- Wheel body of an indoor rover; two each, 20 a year; a visible part.
- Datum: the tyre's outer face at z 0, the motor inward at negative z.
- Tyre: 25 wide, for a rim 52 across; two equal beads that seat on 49 between flanges 1.5 thick; glued.
- Drive: hexagon 12 across flats, from z −13 to −8.4, with an M7 stud out to z −4.
- Clamping nut: 13.4 across, bears at z −6 with a sleeve 9 across and 2 long; turned by a pin driver from outside.
- The motor's bracket stands inside the wheel: outer face at z −14, and its neck reaches 21.0 from the axis all the way inboard.
- Load: 54 N upward at the tread, 0.7 N m when jammed.
- Must run true at 80 rpm.

The bracket inside the wheel decides the section. The barrel is 1.6 mm thick and 22.9 inside, which leaves 1.9 mm to the bracket's neck. Everything that joins barrel to hub has to sit near the outer face, so a 1.2 mm dish lies at z −10.4 with five spokes in front of it. The hub ends at z −12.5, 1.5 mm off the bracket.

PA12 powder printing makes the closed dish, flanges and hexagon in one piece. The axis stands upright in the printer so that the rim runs true, and it is then smoothed and painted lilac.

The socket is 12.3 across flats. Between its floor and the nut's seat 2.4 mm of nylon is clamped, and a 9.25 mm bore round the nut's sleeve centres the wheel. The nut sits in a recess 17.6 mm across, which leaves room for the pin driver.

The model, in FreeCAD:

```python
"""Rim. Its origin is the middle of the outer face."""

import math

import FreeCAD as App
import Part
from FreeCAD import Vector

PLAY, LEAD_IN = 0.25, 0.3  # play of the bore round the nut's sleeve, on the diameter; chamfer of that bore
WHEEL_FACE, TYRE_W = 79, 25
RIM_R, LIP_R, LIP_T, LIP_DEPTH = 26, 22, 1.5, 4.5
BARREL_R, BARREL_T = 24.5, 1.6  # the seat of the tyre's two beads, between two equal flanges
SPOKES, SPOKE_ROOT, SPOKE_TIP, SPOKE_T, SPOKE_DROP = 5, 4.2, 3, 3, 1.5
HUB_R, STAR_R, HUB_RECESS_R, HUB_RECESS = 10.4, 13, 8.8, 6
HUB_L, DISH_DEPTH, DISH_T = 12.5, 10.4, 1.2
SLEEVE_D = 9
HEX_AF, HEX_PLAY = 12, 0.3  # the 12 mm wheel hexagon of model cars
HEX_L = 4.6
SEAT_L = 8
MOTOR_FACE = 62
SHAFT_L = 12
COUPLING_X = MOTOR_FACE + SHAFT_L - SEAT_L

Z = Vector(0, 0, 1)


def face(points):
    return Part.Face(Part.makePolygon(points + points[:1]))


def turned(profile):
    """Solid of revolution from (radius, z) points, with its seam at -x, between two spokes."""
    return face([Vector(-r, 0, z) for r, z in profile]).revolve(Vector(0, 0, 0), Z, 360)


def regular_polygon(radius, sides, z=0, rotation=0):
    angles = [math.radians(rotation + i * 360 / sides) for i in range(sides)]
    return face([Vector(radius * math.cos(a), radius * math.sin(a), z) for a in angles])


inner, back, bore = BARREL_R - BARREL_T, DISH_DEPTH + DISH_T, (SLEEVE_D + PLAY) / 2
rim = turned([(LIP_R, 0), (LIP_R, -LIP_DEPTH), (inner, -LIP_DEPTH - 1), (inner, -DISH_DEPTH), (HUB_R, -DISH_DEPTH), (HUB_R, 0),
              (HUB_RECESS_R, 0), (HUB_RECESS_R, -HUB_RECESS), (bore + LEAD_IN, -HUB_RECESS), (bore, -HUB_RECESS - LEAD_IN),
              (bore, -HUB_L), (HUB_R, -HUB_L), (HUB_R, -back), (inner, -back), (inner, -TYRE_W),
              (RIM_R - 1, -TYRE_W), (RIM_R, 0.6 - TYRE_W), (RIM_R, LIP_T - TYRE_W), (BARREL_R, LIP_T - TYRE_W),
              (BARREL_R, -LIP_T), (RIM_R, -LIP_T), (RIM_R, 0)])

# the star's hole ends inside the hub's wall
star = regular_polygon(STAR_R, SPOKES).extrude(Vector(0, 0, -SPOKE_T))
star = star.cut(Part.makeCylinder((HUB_RECESS_R + HUB_R) / 2, SPOKE_T, Vector(0, 0, -SPOKE_T)))
spoke = face([Vector(HUB_R, -SPOKE_ROOT / 2, 0), Vector(inner, -SPOKE_TIP / 2, 0),
              Vector(inner, SPOKE_TIP / 2, 0), Vector(HUB_R, SPOKE_ROOT / 2, 0)]).extrude(Vector(0, 0, -SPOKE_T))
star = star.multiFuse([spoke.rotated(Vector(0, 0, 0), Z, i * 360 / SPOKES) for i in range(SPOKES)]).removeSplitter()

# the spokes' tips dip under the lip
star = star.cut(turned([(LIP_R - SPOKE_DROP, 0), (LIP_R + SPOKE_DROP, -2 * SPOKE_DROP), (LIP_R + SPOKE_DROP, 0)]))
rim = rim.fuse(star).removeSplitter()

hex_r = (HEX_AF + HEX_PLAY) / 2 / math.cos(math.pi / 6)
hexagon = regular_polygon(hex_r, 6, COUPLING_X + HEX_L - WHEEL_FACE, 30)
rim = rim.cut(hexagon.extrude(Vector(0, 0, -HEX_L)))

# mouth of the hexagon
mouth = [e for e in rim.Edges
         if isinstance(e.Curve, (Part.Line, Part.LineSegment))
         and all(abs(v.Z + HUB_L) < 1e-4 and math.hypot(v.X, v.Y) < HUB_R - 1 for v in e.Vertexes)]
rim = rim.makeChamfer(0.4, mouth)

result = rim
Part.show(result)
```
